On top of a robot's mast lies a horizontal boom with a camera at its free end. Plates on the left and right of this corner hold the two together. Design the plate, alike for both sides.

- Mast: upright 20 mm square tube, 1.5 mm wall. Datum: its axis, at its top.
- Boom: the same tube, lying across the mast's top. It ends flush with the mast's rear face, 10 mm behind the datum, and runs 238 mm forward.
- The sides of both tubes are flush, and both can be drilled right through.
- Load: the camera and its case weigh 2 N near the boom's end. A knock there may reach 20 N, up or down.
- The camera must keep its aim, so the corner may not work loose.
- Ten a year.

A knock of 20 N at 238 mm puts 4.8 N m into the corner. Plates on both sides share it, and because the tubes are flush, each can be a flat piece of 2 mm 6061-T6, laser-cut.

M3 bolts run through plate, tube and second plate, with sleeves inside the tubes so that they can be tightened hard. Two stand side by side in the mast, 10 mm apart and 7 mm below its top. Two stand in the boom on a diagonal, 19 mm apart.

The mast's pair is loaded most: 4.8 N m / 10 mm is 480 N, or 240 N in each plate. On 3 × 2 mm of hole wall that is 40 MPa.

The plate is 27 mm wide along the boom and reaches 16 mm forward, to take in the front bolt. Below the joint it tapers to 22 mm, just over the mast's width. A blank plate can't be fitted, so four bolt holes of 3.4 mm are cut along with the outline. Measured from the datum, they are: two 7 mm below it, one 5 mm ahead and one 5 mm behind; one 5 mm above it and 11 mm ahead; and one 15 mm above it and 5 mm behind. Every hole's centre keeps 5 mm or more to the edge.

The part in CadQuery (millimetres):

```python
"""Mast gusset, drawn flat: x to the rear and y up, from the mast's axis at its top."""

import cadquery as cq

TUBE = 20
SHEET = 2

corners = [(-16, 0), (-11, -13), (11, -13), (11, TUBE), (-16, TUBE)]
thick = SHEET
r = 2
holes = [(-5, -7), (5, -7), (-11, 5), (5, 15)]  # for M3: two in the mast, two in the boom

plate = (
    cq.Workplane("XY")
    .polyline(corners)
    .close()
    .extrude(thick)
    .edges("|Z")
    .fillet(r)
    .faces(">Z")
    .workplane(origin=(0, 0, 0))
    .pushPoints(holes)
    .hole(3.4)
)

result = plate
```
